- This piece divides a brick-built robot: motors below, battery and walls above.
- Datum: centre of its underside; x to the rear, y to the right, z up, in mm.
- Underneath, it presses onto studs at y ±20, x -20 to 20, pitch 8.
- On top, a ring of plates needs studs at y ±20 (x -36 to 36) and at x ±36 (y -12 to 12). A battery cover needs studs at x 4, y ±12. The ring starts at z 3.2.
- Battery: 31.5 x 31, 30 g, flat on top, centred at x -16.
- Two servos below must not rise. Their top faces are at z -0.9; one covers x -26.1 to -3.1, y -15.9 to 7.1, and the other is the same turned half round.
- Two wheel axles on the line x 0, z -7.0 lie in open saddles, hollowed to 4.9 about that line, and must not climb out: journals 4.7 across at y ±5.9 to ±9.1, collars 5.6. Upward load up to 13 N each.
- It comes off by hand for motor changes. One a year.

Three jobs meet here, and no stock plate does them all, so I print a 6 x 10 stud plate in PA12, studs up so that they come out round. It is 3.2 mm thick over a hollow underside that grips the studs below.

The sixteen studs under the battery are left out, so the pack lies flat and low. The other 44 stay; walls and cover use 30 of them.

For each servo, four of the underside's tubes run 0.8 mm below the plate. They end 0.1 mm above the case: the servo is shut in but never squeezed.

Over each axle journal hangs a cap, 5.6 x 2.6 mm, rooted in a 6.8 mm block. Its end is hollowed to 4.9 mm, set 0.1 mm above the axle's centre, so the axle has 0.3 mm of play in height and still turns freely. With the axle at the bottom of that play, the collars still stand 0.15 mm above the top of the hollow, and with it at the top, 0.45 mm, so that play cannot free them. At 2.6 mm wide, the cap fits between the collars, which are 3.2 mm apart.

The model, in build123d:

```python
"""Deck. A 6 x 10 plate, smooth where the battery lies; four longer tubes over each servo keep it in its cradle, and a cap closes each wheel axle's saddle."""

import math
from build123d import *

M = 8.0  # stud pitch
PLAY = 0.2  # elements are this much under the grid
PLATE_H, BRICK_H = 3.2, 9.6
ROOF = 1.2
TIGHT = 0.08  # interference of studs, plain pins and cross bores, on the diameter, as stock elements have it; prints are fitted to them
SOCKET_D = 4.8  # toy-brick stud socket
STUD_D, STUD_H = SOCKET_D + TIGHT, 1.7
GRIP_H = PLATE_H - ROOF  # depth of a socket
TUBE_D = 2 * (M / math.sqrt(2)) - SOCKET_D  # tube between four studs
HOLE_D, HOLE_Z = 4.9, 5.8  # toy-brick cross hole, and its height in a brick
SLEEVE_D = 6.8  # wall round a cross hole
BAR_HOLE = 3.12
LEAD = 0.3  # lead-in chamfer
EDGE = 0.15  # edge break of bricks and plates
Z_TIE = BRICK_H + PLATE_H
Z_END = Z_TIE + PLATE_H
Z_SILL = Z_END + BRICK_H
Z_BEARING = Z_SILL + PLATE_H
Z_DECK = Z_BEARING + BRICK_H + PLATE_H
AXLE_Z = Z_BEARING + HOLE_Z
SERVO_W = 12.2
CRADLE_PLAY = 0.1
Z_KEEPER = AXLE_Z + SERVO_W / 2 + CRADLE_PLAY
SADDLE_Y = 6.0
SADDLE_W = 3.0
SADDLE_CAP_W, SADDLE_CAP_RISE = SADDLE_W - 2 * PLAY, 1.6  # a cap's width along the axle, and the height of its end above the axle's centre; it keeps the journal between the collars down in the saddle
STOP_D = 5.6
BAY = 4 * M  # the pack fills the front half of the body, so that it loads the nose wheels
BATTERY_X = -BAY / 2
LOW = (Align.CENTER, Align.CENTER, Align.MIN)
HIGH = (Align.CENTER, Align.CENTER, Align.MAX)


def turned(*points):
    """A solid of revolution about Z through (radius, z) points."""
    with BuildPart() as p:
        with BuildSketch(Plane.XZ):
            Polygon(*points, align=None)
        revolve(axis=Axis.Z)
    return p.part


def stud(hollow=False):
    r, bore = STUD_D / 2, BAR_HOLE / 2 if hollow else 0
    return turned((bore, 0), (r, 0), (r, STUD_H - EDGE), (r - EDGE, STUD_H), (bore, STUD_H))


def shell(nx, ny, height):
    """The hollow box of a brick or plate, with the pins or tubes that grip the studs beneath."""
    a, b = (nx - 1) * M + SOCKET_D, (ny - 1) * M + SOCKET_D
    with BuildPart() as p:
        Box(nx * M - PLAY, ny * M - PLAY, height, align=LOW)
        chamfer(p.edges().filter_by_position(Axis.Z, 0.1, height, inclusive=(False, True)), EDGE)
        Box(a, b, height - ROOF, align=LOW, mode=Mode.SUBTRACT)
        if ny > 1:
            with GridLocations(M, M, nx - 1, ny - 1):
                Cylinder(TUBE_D / 2, GRIP_H, align=LOW)
                Cylinder(SOCKET_D / 2, GRIP_H, align=LOW, mode=Mode.SUBTRACT)
        elif nx > 1:
            with GridLocations(M, M, nx - 1, 1):
                Cylinder((M - SOCKET_D) / 2, height - ROOF, align=LOW)
    return p.part


with BuildPart() as p:
    add(shell(10, 6, PLATE_H))
    studs = [at.position for at in GridLocations(M, M, 10, 6).local_locations if max(abs(at.position.X - BATTERY_X), abs(at.position.Y)) > BAY / 2]
    with Locations(*(at + (0, 0, PLATE_H) for at in studs)):
        add(stud())
    with Locations((-1.5 * M, -M / 2), (1.5 * M, M / 2)), GridLocations(M, M, 2, 2):
        Cylinder(TUBE_D / 2, Z_DECK - Z_KEEPER, align=HIGH)
        Cylinder(SOCKET_D / 2, Z_DECK - Z_KEEPER, align=HIGH, mode=Mode.SUBTRACT)
    with GridLocations(1, 2 * M, 1, 2):  # the caps' roots
        Box(SLEEVE_D, SLEEVE_D, GRIP_H, align=LOW)
    with GridLocations(1, 2 * SADDLE_Y + SADDLE_W, 1, 2):
        Box(STOP_D, SADDLE_CAP_W, Z_DECK - AXLE_Z - SADDLE_CAP_RISE, align=HIGH)
    chamfer(p.edges().group_by(Axis.Z)[0].filter_by(Axis.X), LEAD)
    with Locations((0, 0, AXLE_Z + CRADLE_PLAY - Z_DECK)):
        Cylinder(HOLE_D / 2, 2 * (SADDLE_Y + SADDLE_W), rotation=(90, 0, 0), mode=Mode.SUBTRACT)

result = p.part
```
